- A steel channel crosses over the top yoke of a transformer core. This part keeps the two from touching.
- The core is earthed elsewhere, by one strap, and must have no second contact with the frame.
- Datum: centre of the crossing, on the yoke's top face.
- Yoke: 186 mm deep along the channel, its top made of the edges of thin steel sheets.
- Channel: underside 1 mm above the yoke; flat for 28.5 mm across, then curving up at 10.8 mm outside radius on both sides. It runs past the yoke at front and back.
- Only a few volts across it, but class F heat and steady vibration.
- The finished unit is dipped in varnish and baked.
- 1,200 a year.

A second contact would close a loop through the core and its earth strap, and current would circulate in it. The voltage is tiny, so the sheet has to resist heat and sharp sheet edges more than volts. Aramid paper 1 mm thick does that and fills the gap exactly.

It is 186 mm long, to cover the yoke from face to face. Across the channel I make it 40 mm, wider than the 28.5 mm flat. Where the liner ends, the channel's curve has already risen about 1.7 mm, so bare steel faces the yoke across some 2.7 mm of air.

There are no holes or tabs: the channel holds it down and the varnish fixes it. A plain rectangle is one stroke of a cheap steel-rule die.

The part in OpenSCAD (millimetres):

```openscad
// Brace liner. Keeps a top brace off the yoke, so that the strap stays the core's only earth.

$fn = 96;

LINER = 1;
STACK = 186;
BRACE_LINER_W = 40;

length = BRACE_LINER_W;
width = STACK;
thickness = LINER;

linear_extrude(thickness)
    square([length, width], center = true);
```
